The underside of a 35 mm ceramic mixer cartridge needs a closing plate that positions its seals and its fixed disc. Heights start at the faucet's seat. The seat has ports at (-4.5, ±7) and (5.5, 0) and two 3.2 mm holes, 3 mm deep, at (8, ±9). Each port has a rubber ring 9.5 mm across and 5.6 mm high, with a 10.5 mm bead at mid-height. The ceramic disc, 30 mm across, rests on these rings at 4.5 mm; its 3 mm notches at ±y start 13 mm from the axis. The housing round the plate has a 31.8 mm bore, 6 mm wide notches at ±x, 4.3 mm high, and at ±y spring tongues with windows 5 mm wide, from 2 to 4.5 mm high. Leaning on the lever twists housing against seat with 6 N·m. Water reaches 65 °C. Yearly need: 60,000.

The plate has to keep its shape in hot water and carry torque through small pegs, so it is moulded in PPS-GF40.

It is 4 mm thick, 0.5 mm less than the space under the disc. The disc therefore rests on the rubber alone, which is squeezed from 5.6 to 4.5 mm, or 20%. The 10.1 mm seal holes leave the rings room to bulge and still grip their beads, so nothing drops out while the cartridge is handled.

Two 5.8 mm keys enter the housing's notches, and two 2.8 mm keys reach 2.5 mm into the disc's. Two 3 mm pegs, 18 mm apart, pass the torque to the seat: 6,000 N·mm / 18 mm = 333 N each, or 47 MPa in shear, without counting the clamping friction.

Barbs at ±y snap 0.4 mm into the windows. They are sloped on top, so the plate pushes in from below.

The model, in FreeCAD:

```python
"""Cartridge bottom."""

import math

import FreeCAD as App
import Part
from FreeCAD import Vector

DRAFT = 0.6
CARTRIDGE_R = 17.5
CARTRIDGE_BORE = 15.9
INLETS = [(-4.5, -7), (-4.5, 7)]
OUTLET = (5.5, 0)
PEGS, PEG_D, PEG_DEPTH = [(8, -9), (8, 9)], 3, 3
BOTTOM_H = 4
SEAL_HOLE = 10.1
CATCH_Z = (2, 4.5)
KEY_W = 5.8

ORIGIN = Vector(0, 0, 0)
Z_AXIS = Vector(0, 0, 1)

r = CARTRIDGE_BORE - 0.15
bottom = Part.makeCylinder(r, BOTTOM_H)
seal_hole_top_r = SEAL_HOLE / 2 + BOTTOM_H * math.tan(math.radians(DRAFT))
seal_holes = [
    Part.makeCone(SEAL_HOLE / 2, seal_hole_top_r, BOTTOM_H, Vector(x, y, 0))
    for x, y in INLETS + [OUTLET]
]
pegs = [
    Part.makeCylinder(PEG_D / 2, PEG_DEPTH - 0.5, Vector(x, y, 0.5 - PEG_DEPTH))
    for x, y in PEGS
]
bottom = bottom.cut(seal_holes).multiFuse(pegs)

# keys for the fixed disc
disc_key = Part.makeBox(2.8, 15.4 - 13.2, 3, Vector(-2.8 / 2, 13.2, BOTTOM_H))
# keys for the housing
housing_key = Part.makeBox(
    CARTRIDGE_R - 0.3 - 14, KEY_W, BOTTOM_H, Vector(14, -KEY_W / 2, 0)
)
# barbs
barb_profile = Part.makePolygon([
    Vector(15, 0, CATCH_Z[0]),
    Vector(r + 0.55, 0, CATCH_Z[0]),
    Vector(r + 0.55, 0, CATCH_Z[0] + 0.7),
    Vector(r - 0.1, 0, BOTTOM_H),
    Vector(15, 0, BOTTOM_H),
    Vector(15, 0, CATCH_Z[0]),
])
barb = Part.Face(barb_profile).revolve(ORIGIN, Z_AXIS, 16).rotated(ORIGIN, Z_AXIS, 82)

for feature in (disc_key, housing_key, barb):
    bottom = bottom.multiFuse([feature, feature.rotated(ORIGIN, Z_AXIS, 180)])

result = bottom.removeSplitter()
Part.show(result)
```
